- A round ear closes each side of a toy robot's head and also locks the head's lid.
- Datum: the flat end of a barrel on the head, 18 mm across.
- In the barrel's centre, the head shell has a hole 3.4 mm across through a 2.2 mm wall.
- Directly behind that wall hangs a tongue of the lid, with a 3.6 mm hole that ends 3.9 mm from the datum. The ear must pass through both.
- Outward, packaging allows 11 mm.
- The outer face takes a round sticker, 12 mm across, which should be protected from rubbing.
- It is pushed on by hand and should hold by about 15 N.
- Dry use, also in the sun.
- 200,000 a year, the same piece for left and right.

One central peg can do both jobs. It is 4.2 mm long, so it passes the shell's wall and the whole of the lid's tongue, and the lid can't lift until the ear is drawn. Three crush ribs grip in the shell's 3.4 mm hole; the lid's hole is larger and stays loose.

The ear is 18.6 mm across, slightly over the barrel, so its edge covers the joint. It stands out 6.5 mm. A solid disc of that depth would sink as it cools, so it is cored from behind, round a 4.3 mm post that carries the peg.

The outer face is dished by 0.7 mm, with a 12.4 mm pad raised 0.4 mm within the dish. A sticker there lies below the rim. A notch 7 mm wide and 0.7 mm deep interrupts the mounting edge. The piece is injection moulded in ABS and parted at a small step in its rim.

The part in CadQuery (millimetres):

```python
"""Ear."""

from math import degrees, radians, tan
import cadquery as cq

DRAFT = tan(radians(1))
SLIP, GRIP, CRUSH_W = 0.12, 0.08, 0.25  # a peg is so much smaller than its hole; over its ribs so much larger; their width
CRUSH_L = 1.6  # length of the ribs; 0.1 lies in the lead-in
LEAD = 0.3  # lead-in of pegs and bores
SEAT = 2.2
PEG_HOLE = 3.4

EAR_D = 18.6
BARREL_X = 28.5
EAR_X = 35
TONGUE_X = 24.6
EAR_NOTCH = (7, 0.7)


def cone(d, start, end, bevel=0.0):
    """Steps (diameter, height) of a drafted round, with a bevel at its end."""
    way = 1 if end > start else -1
    lean = abs(end - start) * DRAFT
    under = [(d - 2 * (lean - bevel * DRAFT), end - way * bevel)] if bevel else []
    return [(d, start), *under, (d - 2 * (lean + bevel), end)]


def pin(hole, start, end):
    """Steps of a pin that slips into that hole."""
    d, way = hole - SLIP, 1 if end > start else -1
    past = abs(end - start) - LEAD - SEAT
    tip_d = d - 2 * DRAFT * past
    return [(d, start), (d, start + way * SEAT), (tip_d, end - way * LEAD), (tip_d - 2 * LEAD, end)]


def turn(steps):
    """Revolves steps (diameter, height) about the X axis."""
    half = [(0, steps[0][1]), *steps, (0, steps[-1][1])]
    return (
        cq.Workplane("XZ")
        .polyline([(height, -d / 2) for d, height in half])
        .close()
        .revolve(360, (0, 0), (1, 0))
    )


def crush_rib(root, crest, start, end, angle):
    """A narrow rib between two diameters, which runs from start to end and then tapers off."""
    steps = [(root, start), (crest, start), (crest, end), (root, end + 0.8 * (1 if end > start else -1))]
    arc = degrees(2 * CRUSH_W / crest)
    return (
        cq.Workplane("XY")
        .polyline([(height, d / 2) for d, height in steps])
        .close()
        .revolve(arc, (0, 0), (1, 0))
        .rotate((0, 0, 0), (1, 0, 0), angle - arc / 2)
    )


face, step = EAR_X - BARREL_X, 2
notch = (
    cq.Workplane("YZ")
    .center(0, EAR_D / 2)
    .rect(EAR_NOTCH[0], 6)
    .extrude(EAR_NOTCH[1], taper=1)
)

ear = (
    turn([(EAR_D - 1.2, 0), (EAR_D - 0.4, 0.4), (EAR_D - 0.3, step)] + cone(EAR_D, step, face))
    .faces(">X").edges().fillet(0.8)
    .cut(turn(cone(14.6, face, face - 0.7, 0.5)))
    .union(turn(cone(12.4, face - 0.7, face - 0.3)))
    .cut(turn(cone(EAR_D - 3.2, 0, face - 2)))
    .cut(notch)
    .union(turn(cone(4.3, face - 2, 0)))
    .union(turn(pin(PEG_HOLE, 0, TONGUE_X - BARREL_X - LEAD)))
)
for k in range(3):
    ear = ear.union(crush_rib(PEG_HOLE - 2 * SLIP, PEG_HOLE + GRIP, 0, -CRUSH_L, 120 * k))

result = ear
```
